This part holds a delivery robot's three charging strips in its skin and keeps them apart. Datum: middle of its outer face, x level, y up.

- Strips: 80 × 10 × 1.5 mm, lying on the face at y = 20, 0 and −20. Each has two M3 studs at x = ±28, with nuts and ring terminals behind.
- Cover that it sits in: a window 93.5 × 63.5 mm with 6 mm corners. Four bosses at (±55, ±20) end 15 mm behind the face and take 2.9 mm screws from inside.
- Load: the dock's contacts press each strip with up to 7 N. The strips carry 8 A at 29 V, and guests can touch them.

It is fitted from inside the cover. We need 2,000 a year.

Live strips at 8 A call for a plastic that insulates and puts itself out, so it is moulded in PC-ABS V0. The shape is a shallow open box with a flange.

The face is 92 × 62 mm. That leaves 6 mm of plastic round the group of strips and about 0.7 mm to the window at the front. The sides widen by 1° toward the back, so the part leaves its mould.

The flange is 122 × 68 × 3 mm and starts 15 mm behind the face, where the bosses end. The contacts' push therefore goes toward the screws, but at 21 N in all they barely feel it.

Walls are 3 mm, and the hollow behind the face takes the nuts and terminals. All ten holes are 3.4 mm and run along the mould's opening, so no slides are needed. A 0.8 mm round eases the corner where box meets flange.

The part in CadQuery (millimetres):

```python
"""Strip insulator."""

import math
import cadquery as cq

SIDES = (1, -1)
CLEAR = {3: 3.4, 4: 4.5, 5: 5.5, 6: 6.6}  # ISO 273 clearance holes
WALL = 3
DRAFT = 1
ROOT_ROUND = 0.8
CONTACT_Z = 135
CONTACT_PITCH = 20
STUD_PITCH = 56
CONTACT_LEVELS = [CONTACT_Z + k * CONTACT_PITCH for k in (1, 0, -1)]  # plus, sense, minus
INSULATOR = (92, 62, 15)
INSULATOR_HOLES = (110, 40)


def tan(angle):
    return math.tan(math.radians(angle))


def grid(size, *centres):
    """The four corners of a hole pattern about each centre."""
    return [(x + s * size[0] / 2, y + t * size[1] / 2) for x, y in centres or [(0, 0)] for t in SIDES for s in SIDES]


def tapered(size, corner, top, depth, draft=DRAFT):
    """A rounded box that widens by its draft from the plane on."""
    sections = []
    for z in (0, depth):
        grow = abs(z) * tan(draft)
        section = cq.Sketch().rect(size[0] + 2 * grow, size[1] + 2 * grow).vertices().fillet(corner + grow).reset()
        sections.append(section.moved(cq.Location((0, 0, z))))
    return cq.Workplane("XY", origin=(0, 0, top)).placeSketch(*sections).loft(ruled=True)


STUDS = [(s * STUD_PITCH / 2, z - CONTACT_Z) for s in SIDES for z in CONTACT_LEVELS]


def insulator_body(inset=0, past=0):
    return tapered([v - 2 * inset for v in INSULATOR[:2]], 6 - inset, -inset, inset - INSULATOR[2] - WALL - past)


flange = (
    cq.Workplane("XY", origin=(0, 0, -INSULATOR[2]))
    .rect(INSULATOR_HOLES[0] + 12, INSULATOR[1] + 6)
    .extrude(-WALL)
    .edges("|Z")
    .fillet(6)
)

# The edges where the body stands on the flange
roots = cq.selectors.BoxSelector(
    (-INSULATOR[0] / 2 - 2, -INSULATOR[1] / 2 - 2, -INSULATOR[2] - 0.1),
    (INSULATOR[0] / 2 + 2, INSULATOR[1] / 2 + 2, -INSULATOR[2] + 0.1),
    boundingbox=True,
)

result = (
    insulator_body()
    .union(flange)
    .edges(roots)
    .fillet(ROOT_ROUND)
    .cut(insulator_body(WALL, 1))
    .faces(">Z")
    .workplane(origin=(0, 0, 0))
    .pushPoints(STUDS + grid(INSULATOR_HOLES))
    .hole(CLEAR[3])
)
```
